We need the arm that joins a turning hub to a gripper and a part seat. Datum: the hub's front face and the turning axis.

- Hub: 76 mm wide, from 17.5 above to 28 below the axis. Four M4 come from behind at x ±33, 11 up and 7 down; two 4 mm dowels at x ±20, 11 up.
- Shaft: Ø14, standing 6 mm out, with a 5 mm wide key that stands 4 mm out and reaches 9 mm above the axis; M5 thread in the shaft's end. That screw must pull the arm back and be reachable from the front.
- Gripper: 50 mm wide, lies on top at 17.5 up, from 17 to 114 mm. Two M5 from below at x ±16.5, 70 mm, with Ø8 × 4 sleeves.
- Seat: at 144 mm, two M5 at 9 up and down, dowels 4 mm at x ±8.
- Fingers close to x ±15 from 115 mm on.
- Right side, x = 25: junction block, two M3 at 60.5 and 79.5 mm, 2 down. Underneath: hose clip, M4 at x −8, 46 mm.

A 100 N push acts at 177 mm. 200 a year.

Weight on a fast-turning arm matters more than strength here, so it is 6061-T6, milled from flat bar and hollowed from below.

The rear flange follows the hub's outline and is 12.5 mm thick for the M4 threads. Its lower corners are rounded at R14, which brings their swept radius down to the 42 mm of the upper ones. The beam narrows to 50 × 35 mm, as wide as the gripper. Two pockets, 27 mm deep, leave an 8 mm roof and walls of at least 6 mm. The 100 N push stresses it by only about 4 MPa at the first pocket.

That pocket's rear wall also seats the shaft's end screw. A Ø9 bore from the front face lets the screw and its driver in before the seat goes on.

From 114 mm the nose narrows to 25 mm and leaves 2.5 mm beside each closed finger; at the finger's heel, in the R3.2 corner, 0.9 mm is left. The gripper screws sink 27 mm into the underside, so short M5 screws reach.

The part in CadQuery (millimetres):

```python
"""Bracket."""

import cadquery as cq

FRONT, REAR, RIGHT, UP, DOWN = (0, 1, 0), (0, -1, 0), (1, 0, 0), (0, 0, 1), (0, 0, -1)
PITCH = {2: 0.4, 2.5: 0.45, 3: 0.5, 4: 0.7, 5: 0.8, 6: 1, 8: 1.25}  # ISO metric coarse
DRILL_POINT = 0.3  # length of a 118 degree point over its diameter
LEAD = 0.3  # lead-in chamfer of small fits
PRESS = 0.02  # a pressed shaft is so much over its hole
DOWEL_PLAY = 0.02  # the hole that slips over a dowel


class Holes:
    """Like holes in one face. kind: drill, tap, ream or flat (square bottom). way: out of the face."""

    def __init__(self, kind, d, depth, places, way, through=False, counterbore=None, countersink=0):
        self.kind = kind
        self.d = d
        self.depth = depth
        self.places = places
        self.way = way
        self.through = through
        self.counterbore = counterbore  # diameter, depth
        self.countersink = countersink  # diameter at the face, 90 degrees

    @property
    def drill_d(self):
        return {"tap": round(self.d - PITCH.get(self.d, 0), 2), "ream": round(self.d - 0.2, 1)}.get(self.kind, self.d)

    @property
    def drill_depth(self):
        beyond = {"tap": 1.6 * PITCH.get(self.d, 0), "ream": 0.6}.get(self.kind, 0)
        return self.depth + (0 if self.through else beyond)

    @property
    def mouth(self):
        return self.countersink or (self.d + 2 * LEAD if self.kind == "ream" else 0)


HUB_Y, HUB_T, HUB_W, HUB_LOW, HUB_R = 97, 16, 76, -28, 14
BEAM_H = 35
HUB_SCREWS = [(sx * 33, z) for sx in (1, -1) for z in (11, -7)]
HUB_DOWEL_X, HUB_DOWEL_Z = 20, 11  # above the jaw by which the hub clamps the shaft, so that they stay put
GRIPPER_W = 50
BODY_Y = 161
MOUNT_X, MOUNT_Y, CENTRING = 16.5, 22, (8, 5.3, 4)  # centring sleeve: outside, bore, length
BRACKET_Y = HUB_Y + HUB_T
NEST_Y = 257
WING_T, ROOT_W, TAPER_END, BEAM_END, NOSE_W, BRACKET_R = 12.5, 53, 57, 114, 25, 3.2
BRACKET_L = NEST_Y - BRACKET_Y
BRACKET_POCKETS, POCKET_W, POCKET_DEPTH, POCKET_R = ((18, 40), (85, 108)), 38, 27, 5.5
BRACKET_TAPS = Holes("tap", 4, WING_T, [(x, 0, z) for x, z in HUB_SCREWS], REAR, through=True)
BRACKET_DOWELS = Holes("ream", 4 + DOWEL_PLAY, 7, [(sx * HUB_DOWEL_X, 0, HUB_DOWEL_Z) for sx in (1, -1)], REAR)
SHAFT_ROOM = Holes("flat", 20, 7, [(0, 0, 0)], REAR)
END_SCREW_HOLE = Holes("drill", 5.5, BRACKET_POCKETS[0][0], [(0, 0, 0)], REAR, through=True)  # into the first pocket, whose wall takes the head of the shaft's end screw
DRIVER_HOLE = Holes("drill", 9, BRACKET_L - BRACKET_POCKETS[0][1], [(0, BRACKET_L, 0)], FRONT, through=True)  # this screw and its driver come in here, before the nest goes on
BRACKET_CLIP_TAP = Holes("tap", 4, 6.6, [(-8, 46, -BEAM_H / 2)], DOWN)
MOUNT_SEAT_Z = BEAM_H / 2 - 8
MOUNT_HOLES = Holes("drill", 5.5, BEAM_H, [(sx * MOUNT_X, BODY_Y + MOUNT_Y - BRACKET_Y, -BEAM_H / 2) for sx in (1, -1)], DOWN, True, (9.5, BEAM_H / 2 + MOUNT_SEAT_Z))
CENTRING_SEATS = Holes("flat", CENTRING[0] + DOWEL_PLAY, CENTRING[2] / 2 + 0.1, [(x, y, BEAM_H / 2) for x, y, z in MOUNT_HOLES.places], UP, countersink=CENTRING[0] + 2 * LEAD)
NEST_SCREW_Z, NEST_DOWEL_X = 9, 8
NOSE_TAPS = Holes("tap", 5, 11.5, [(0, BRACKET_L, sz * NEST_SCREW_Z) for sz in (1, -1)], FRONT)
NOSE_DOWELS = Holes("ream", 4 - PRESS, 7, [(sx * NEST_DOWEL_X, BRACKET_L, 0) for sx in (1, -1)], FRONT)
JUNCTION_Y = 183
JUNCTION_Z = -2
JUNCTION_SCREW_Y = 9.5
JUNCTION_TAPS = Holes("tap", 3, 5, [(GRIPPER_W / 2, JUNCTION_Y - BRACKET_Y + sy * JUNCTION_SCREW_Y, JUNCTION_Z) for sy in (1, -1)], RIGHT)


def drilled(body, *sets):
    """Takes out sets of holes."""
    for holes in sets:
        if holes.counterbore:
            wide, deep = holes.counterbore
            points = [(wide, 0), (wide, -deep), (holes.d, -deep)]
        else:
            points = [(holes.mouth, 0), (holes.d, (holes.d - holes.mouth) / 2)] if holes.mouth else [(holes.d, 0)]
        points.append((holes.d, -holes.depth))
        if holes.through or holes.kind == "flat":
            points.append((0, -holes.depth))
        else:
            if holes.drill_d < holes.d:
                points += [(holes.drill_d, -holes.depth), (holes.drill_d, -holes.drill_depth)]
            points.append((0, -holes.drill_depth - DRILL_POINT * holes.drill_d))
        profile = [(d / 2, z) for d, z in [(0, 0), *points]]
        tool = cq.Workplane("XZ").polyline(profile).close().revolve(360, (0, 0), (0, 1)).val()
        for place in holes.places:
            body = body.cut(cq.Workplane(obj=tool.moved(cq.Plane(origin=place, normal=holes.way).location)))
    return body


def hub_plate():
    return (
        cq.Workplane("XZ")
        .center(0, (BEAM_H / 2 + HUB_LOW) / 2)
        .rect(HUB_W, BEAM_H / 2 - HUB_LOW)
        .extrude(-WING_T)
        .edges("|Y and <Z")
        .fillet(HUB_R)
    )


def beam():
    right = [(HUB_W / 2, 0), (HUB_W / 2, WING_T), (ROOT_W / 2, WING_T), (GRIPPER_W / 2, TAPER_END), (GRIPPER_W / 2, BEAM_END), (NOSE_W / 2, BEAM_END), (NOSE_W / 2, BRACKET_L)]
    return (
        cq.Workplane("XY")
        .polyline([*right, *[(-x, y) for x, y in right[::-1]]])
        .close()
        .extrude(BEAM_H / 2, both=True)
        .edges("|Z")
        .filter(lambda e: (round(abs(e.Center().x), 3), round(e.Center().y, 3)) in (right[2], right[5]))
        .fillet(BRACKET_R)
    )


bracket = (
    beam()
    .cut(cq.Workplane("XY").box(2 * HUB_W, WING_T, 2 * BEAM_H).translate((0, WING_T / 2, 0)))
    .union(hub_plate())
)
for y0, y1 in BRACKET_POCKETS:
    pocket = (
        cq.Workplane("XY", origin=(0, (y0 + y1) / 2, -BEAM_H / 2))
        .rect(POCKET_W, y1 - y0)
        .extrude(POCKET_DEPTH)
        .edges("|Z")
        .fillet(POCKET_R)
    )
    bracket = bracket.cut(pocket)

result = drilled(bracket, BRACKET_TAPS, BRACKET_DOWELS, SHAFT_ROOM, END_SCREW_HOLE, DRIVER_HOLE, MOUNT_HOLES, CENTRING_SEATS, NOSE_TAPS, NOSE_DOWELS, JUNCTION_TAPS, BRACKET_CLIP_TAP)
```
